Four 5 mm leads run along the roll axis of a robot's forearm, through a hollow reducer full of grease. This part keeps leads and grease apart. Distances count from the front face of the reducer's output, minus being rearward.

- Output: bore 32.2 mm, four M3 threads on a 64 mm circle in the front face. This part turns with it, ±200 degrees at up to 80 rpm.
- Reducer input: bore 34 mm from -77 to -9.5, turning at up to 2,400 rpm. No contact is allowed.
- A fixed lip seal for a 32 mm shaft sits from -100 to -93.
- The leads come out in a box whose floor ends at -113, through a 38 mm hole.
- A plastic bush, 25 mm outside and 15 long, goes into each mouth.

400 a year are needed.

The seal asks for a 32 mm running surface and the bushes for a 25 mm bore, which leaves a wall of 3.5 mm. In the 34 mm input that gives 1 mm of air all round. C45 is stiff, and the whole part is turned, drilled and blackened. As delivered it has only about 200 HB, and a lip wants at least 45 HRC even at low speed. So the running band, from -102 to -91, must be induction-hardened to that, about 1 mm deep.

At 80 rpm the surface slides at only π × 0.032 × 80 / 60 = 0.13 m/s, so the lip stays cool. But turning leaves a fine spiral, which carries grease under the lip at any speed. The hardened band is therefore plunge-ground, without lead, to Ra 0.2 to 0.8 µm.

A flange 74 mm across and 4 thick lies on the front of the output, with four 3.4 mm holes for M3 screws. It is set in liquid gasket, since grease would otherwise creep through the 0.1 mm gap round the tube and under the flange to the leads. The tube runs back to -117, which is 4 mm past the box's floor, so the leads never touch the edge of the hole. Its rear end has a 1 by 2 mm chamfer to open the seal's lip when the tube is pushed in. Both mouths are chamfered for the bushes.

The model, in FreeCAD:

```python
"""Cable tube. The front face of the reducer's output is at z = 221, and z rises forward."""

import math

import FreeCAD as App
import Part
from FreeCAD import Vector

CLEAR = {3: 3.4, 4: 4.5, 5: 5.5, 6: 6.6, 8: 9, 10: 11}


def polar(r, angle):
    return r * math.cos(math.radians(angle)), r * math.sin(math.radians(angle))


def ring(pcd, count, start=0):
    return [polar(pcd / 2, start + k * 360 / count) for k in range(count)]


def turned(profile):
    """Revolves points (r, z) about z."""
    points = [Vector(r, 0, z) for r, z in profile]
    face = Part.Face(Part.makePolygon(points + points[:1]))
    return Part.makeSolid(face.revolve(Vector(0, 0, 0), Vector(0, 0, 1), 360))


WAVE4_Z = (200, 221)
TUBE_SCREWS = ring(64, 4, 45)
TUBE_OUT = [(15, 104), (16, 106), (16, WAVE4_Z[1]), (37, WAVE4_Z[1]), (37, WAVE4_Z[1] + 4)]
TUBE_IN = [(13.5, WAVE4_Z[1] + 4), (12.5, WAVE4_Z[1] + 3), (12.5, 105), (13.5, 104)]
TUBE_HOLES = [Part.makeCylinder(CLEAR[3] / 2, 6, Vector(x, y, WAVE4_Z[1] - 1)) for x, y in TUBE_SCREWS]

result = turned(TUBE_OUT + TUBE_IN).cut(TUBE_HOLES)
Part.show(result)
```
